Each joint drive of an artificial hand has a worm that turns this wheel. The wheel turns its axle through an overload clutch.

- Worm: hardened steel, single start, right-hand, module 0.5, 20° pressure angle, 6 mm pitch diameter, axis 10.55 mm from the wheel's and, along the axle, 3.3 mm from the flange. Ratio 30:1.
- Axle: 6.96 mm diameter; the wheel slips on it when the clutch lets go.
- On the axle's flange are two opposite ramps, 0.9 mm high, reaching to 11.4 mm diameter. Their crests are 1.7 mm wide and their flanks lean 41° from the axle's direction. A 7.2 mm hub with fillets joins them.
- Springs press on the wheel's other side with 230 N. From the flange to the springs is 4.5 mm.
- The ramps must seat without play.
- Torque: 1.75 N m driving, 2.9 N m when the clutch slips.
- Case bore: 16.65 mm. Packed with grease.
- 1,200 a year.

At 2.9 N m the teeth take 2.9 / 0.00753 = 385 N, on teeth of module 0.5. Bronze, the usual partner for a worm, is too soft for that, so the wheel is 16MnCr5, case-hardened after hobbing: a hard flank over a tough core.

Thirty teeth give a 15.05 mm pitch diameter and 16.05 mm over the tips. The teeth are cut straight across at the worm's 4.8° lead angle, with no hollow throat. Contact is therefore small, and wear must be tested.

The wheel is 4 mm wide, which leaves 0.5 mm to the flange, so the ramps enter by 0.4 mm. Their notch is 0.55 mm deep with the same 41° flanks. The ramps wedge on the flanks before they touch the floor, and that removes the play.

A 9 mm recess clears the hub and its fillets. The notch's corners reach 12.8 mm diameter, inside the 13.8 mm tooth root. The 7 mm bore is ground after hardening, since the wheel turns on it when the clutch slips.

CAD program (CadQuery, mm):

```python
"""Worm wheel. The worm's axis lies at the height z = 0, and the axle's flange on the side of +z.

Case-hardened, as its teeth have no throat. At 1.75 N m the flank takes 2.4 GPa while two of them carry, and 3.0 while one does;
the root takes 325 MPa then, and 540 when the clutch lets go."""

import math
import cadquery as cq

MODULE, TEETH, PRESSURE, BACKLASH = 0.5, 30, 20, 0.06
WORM_PITCH_D = 6
HELIX = math.degrees(math.asin(MODULE / WORM_PITCH_D))
LEAD = math.pi * MODULE / math.cos(math.radians(HELIX))
WHEEL_PITCH_D = TEETH * LEAD / math.pi
WHEEL_D = WHEEL_PITCH_D + 2 * MODULE
WHEEL_Z = (-1.2, 2.8)
AXLE_SEAT = 7
CLUTCH_RECESS = 9
RAMP_W = 1.7
RAMP_H = 0.4
RAMP_ANGLE = 41
RAMP_SLOPE = math.tan(math.radians(RAMP_ANGLE))
NOTCH_L, NOTCH_DEEP = 11.6, 0.55  # deeper than the ramps go, so that they seat on their flanks without play
NOTCH_W = RAMP_W - 2 * (NOTCH_DEEP - RAMP_H) * RAMP_SLOPE


def polar(radius, angle):
    """A point seen along the axle, its angle measured from y toward x."""
    return radius * math.sin(math.radians(angle)), radius * math.cos(math.radians(angle))


def wheel_teeth(plane):
    pitch, angle = WHEEL_PITCH_D / 2, math.radians(PRESSURE)
    base, root = pitch * math.cos(angle), pitch - 1.25 * MODULE

    def half_tooth(r):
        roll = math.acos(base / max(r, base))
        return math.degrees((LEAD / 2 - BACKLASH) / WHEEL_PITCH_D + math.tan(angle) - angle - math.tan(roll) + roll)

    radii, teeth = (root, base, pitch, WHEEL_D / 2), plane
    for k in range(TEETH):
        middle = 90 + k * 360 / TEETH
        up, down = ([polar(r, middle + way * half_tooth(r)) for r in radii] for way in (-1, 1))
        teeth = teeth.lineTo(*up[0]) if k else teeth.moveTo(*up[0])
        teeth = (
            teeth.lineTo(*up[1])
            .threePointArc(up[2], up[3])
            .lineTo(*down[3])
            .threePointArc(down[2], down[1])
            .lineTo(*down[0])
        )
    return teeth.close()


back, face = WHEEL_Z
twist, flare = math.degrees(math.tan(math.radians(HELIX)) / (WHEEL_PITCH_D / 2)), 2 * NOTCH_DEEP * RAMP_SLOPE

notch = (
    cq.Workplane("XY", origin=(0, 0, face - NOTCH_DEEP))
    .rect(NOTCH_L, NOTCH_W)
    .workplane(offset=NOTCH_DEEP)
    .rect(NOTCH_L + flare, NOTCH_W + flare)
    .loft(ruled=True)
)

result = (
    wheel_teeth(cq.Workplane("XY").transformed(offset=(0, 0, back), rotate=(0, 0, twist * back)))
    .twistExtrude(face - back, twist * (face - back))
    .copyWorkplane(cq.Workplane("XY", origin=(0, 0, face)))
    .cboreHole(AXLE_SEAT, CLUTCH_RECESS, NOTCH_DEEP)
    .cut(notch)
)
```
